- Top of a vehicle's lifting module; carries four powered rollers. Loads pass over it, so nothing may stand proud.
- Datum: centre of the underside. Room: 606 mm square.
- Rollers along y at x ±62.5 and ±187.5, axes 20 mm below: rubber 62 x 390 mm, tube 60 x 410. Crowns stand 5 mm above the deck.
- Their hangers: M5 at axis ±8, y ±215. Motors: M4 at axis ±15, |y| 231 and 255, sides alternating from -y.
- Four 20 mm rods at (±125, ±125), located here, M6. Their sockets: M5 at rod ±7.5, |y| 145, 177, 191.
- Lift fork: M4 at (±6, ±13.7). Board: M4 at x -122, y 0 and ±60.
- Two steel angles, 20 high x 15 x 3 and 410 mm long, are welded on below, along y, to stiffen it: heels at x ±10.3, flanges outward against the plate.
- Ends: 80 mm brackets, M3 at |x| 287.5 and 297.5, y ±30. Sensors look up at ±(294, 55), M2 at ±(290, 63) and ±(298, 63).
- 200 kg, at worst on one end roller. 20 a year.

Crowns of 5 mm over rollers hung 20 mm below leave 6 mm for the plate. With all 200 kg on an end roller I estimate up to 330 MPa at the openings' corners and about 355 at the hangers' screw holes, so it is S355, with no margin left there.

The plate is laser-cut, 606 mm square, with four openings of 42 x 412 mm. At the underside the rubber is 47 mm wide and would rub. A 5 mm chamfer from below clears it by 1.5 mm and keeps the strips between the openings wide on top.

Recesses 1.5 mm deep locate the rods. Pockets 3 mm deep seat the end brackets and sensors, and two hollows of 46 x 360 mm save 0.8 kg. All are milled from below. Screws from above are countersunk, so loads slide over them. Edges are broken by 0.3 mm for the powder coat. The rods' recesses have only 0.05 mm of play, which the coat would fill, so they are masked, and so are the M2 threads.

CAD program (CadQuery, mm):

```python
"""Deck."""

import math
import cadquery as cq

CLEAR = {3: 3.4, 4: 4.5, 5: 5.5, 6: 6.6, 8: 9, 10: 11}  # clearance holes, ISO 273 medium
SUNK = 2.24  # an ISO 10642 head, in thread diameters
BREAK = 0.3  # broken edge
QUARTERS = [(1, 1), (-1, 1), (-1, -1), (1, -1)]
SIDES = (1, -1)
GUIDE_SPAN = 250
GUIDES = [(a * GUIDE_SPAN / 2, b * GUIDE_SPAN / 2) for a, b in QUARTERS]
GUIDE_D = 20
GUIDE_SUNK = 1.5
GUIDE_SEAT_PLAY = 0.05
ARM_SCREWS = [(a * 7.5, along) for along in (20, 52, 66) for a in SIDES]
DECK_W, DECK_R, DECK_T = 606, 103, 6
SLOT_W, SLOT_L, SLOT_R, SLOT_RELIEF = 42, 412, 7, 5  # roller openings, relieved from below
POCKET_DEPTH, POCKET_R, POCKET_PLAY = 3, 3, 0.4  # seats of the magnet brackets and sensors
HOLLOW_X, HOLLOW_W, HOLLOW_L, HOLLOW_R = 246, 46, 360, 8.5  # as deep, under each end: they save weight
SENSOR_X, SENSOR_Y = 294, 55  # they look up at the deck's two ends, and see the load's nose and tail pass
SENSOR_W = 12
SENSOR_L = 21
SENSOR_EYE_AT = 6
SENSOR_WINDOW_D = 8
SENSOR_SCREWS = [(a * 4, 8) for a in SIDES]
SENSOR_LEAD_ROOM = 20
ROLLER_PITCH = 125
ROLLERS = [((k - 1.5) * ROLLER_PITCH, side) for k, side in enumerate((-1, 1, -1, 1))]  # x, and the side of the motor
ROLLER_ENDS = [(x, end) for x, side in ROLLERS for end in (side, -side)]
LUG_SCREW_X, LUG_SCREW_AT = 8, 215  # M5
BRACKET_AT = 221
BRACKET_SCREWS = [(a * 15, along) for along in (10, 34) for a in SIDES]
MAGNET_W = 80
ANGLE_W = 25
ANGLE_X = DECK_W / 2 - ANGLE_W
ANGLE_SCREWS = [(x, a * 30) for x in (9.5, 19.5) for a in SIDES]
CLEVIS_GAP = 20.4
EAR_T = 7
CLEVIS_SCREWS = [(a * 6, b * (CLEVIS_GAP + EAR_T) / 2) for a, b in QUARTERS]
CARRIER_X = -135
CARRIER_SCREWS = [(along, 13) for along in (-60, 0, 60)]


def rounded_block(length, width, height, corner):
    """A block on the XY plane, its upright edges rounded."""
    return (
        cq.Workplane("XY")
        .box(length, width, height, centered=(True, True, False))
        .edges("|Z")
        .fillet(corner)
    )


def opposite(*places):
    """These places, then the same turned half round the middle."""
    return [(end * x, end * y) for end in SIDES for x, y in places]


DECK_POCKETS = {  # x, y, sizes and corner of the one at the +x end; the other lies opposite
    "seat of a magnet bracket": (ANGLE_X + ANGLE_W / 2, 0, ANGLE_W + 2 * POCKET_R, MAGNET_W + POCKET_PLAY, POCKET_R),
    "seat of a sensor": (SENSOR_X, SENSOR_Y - SENSOR_EYE_AT + (SENSOR_L + SENSOR_LEAD_ROOM) / 2,
                         SENSOR_W + POCKET_PLAY, SENSOR_L + SENSOR_LEAD_ROOM + 2 * POCKET_R, POCKET_R),
    "hollow": (HOLLOW_X, 0, HOLLOW_W, HOLLOW_L, HOLLOW_R),
}
DECK_SCREWS = {
    "hanger": [(x + a * LUG_SCREW_X, end * LUG_SCREW_AT) for x, end in ROLLER_ENDS for a in SIDES],
    "magnet": [(end * (ANGLE_X + x), y) for end in SIDES for x, y in ANGLE_SCREWS],
    "bracket": [(x + dx, side * (BRACKET_AT + along)) for x, side in ROLLERS for dx, along in BRACKET_SCREWS],
    "socket": [(x + across, y + math.copysign(along, y)) for x, y in GUIDES for across, along in ARM_SCREWS],
    "clevis": CLEVIS_SCREWS,
    "carrier": [(CARRIER_X + out, along) for along, out in CARRIER_SCREWS],
    "rod": GUIDES,
}
DECK_HOLES = {
    3: DECK_SCREWS["magnet"],
    4: DECK_SCREWS["bracket"] + DECK_SCREWS["clevis"] + DECK_SCREWS["carrier"],
    5: DECK_SCREWS["hanger"] + DECK_SCREWS["socket"],
    6: DECK_SCREWS["rod"],
}
SENSOR_WINDOWS = opposite((SENSOR_X, SENSOR_Y))
SENSOR_THREADS = [(end * (SENSOR_X + dx), end * (SENSOR_Y + dy)) for end in SIDES for dx, dy in SENSOR_SCREWS]

# the slots' edges on the underside, before and after their relief
SLOT_REACH = SLOT_L / 2 + 2 * SLOT_RELIEF
SLOT_MOUTHS = cq.selectors.BoxSelector((-SLOT_REACH, -SLOT_REACH, -1), (SLOT_REACH, SLOT_REACH, 1))

deck = rounded_block(DECK_W, DECK_W, DECK_T, DECK_R)
slot = rounded_block(SLOT_W, SLOT_L, DECK_T, SLOT_R)
for x, _ in ROLLERS:
    deck = deck.cut(slot.translate((x, 0, 0)))
deck = deck.faces("<Z").edges(SLOT_MOUTHS).chamfer(SLOT_RELIEF)

for x, y, length, width, corner in DECK_POCKETS.values():
    pocket = rounded_block(length, width, POCKET_DEPTH, corner)
    for px, py in opposite((x, y)):
        deck = deck.cut(pocket.translate((px, py, 0)))

underside = cq.Workplane("XY")
top = cq.Workplane("XY", origin=(0, 0, DECK_T))

deck = deck.copyWorkplane(underside).pushPoints(SENSOR_WINDOWS).circle(SENSOR_WINDOW_D / 2).cutThruAll()
deck = deck.faces("<Z or >Z").edges(-SLOT_MOUTHS).chamfer(BREAK)
deck = deck.cut(
    underside.pushPoints(GUIDES).circle((GUIDE_D + GUIDE_SEAT_PLAY) / 2).extrude(GUIDE_SUNK)
)
for d, places in DECK_HOLES.items():
    deck = deck.copyWorkplane(top).pushPoints(places).cskHole(CLEAR[d], SUNK * d, 90)
deck = deck.copyWorkplane(underside).pushPoints(SENSOR_THREADS).circle(2 / 2).cutThruAll()

result = deck
```
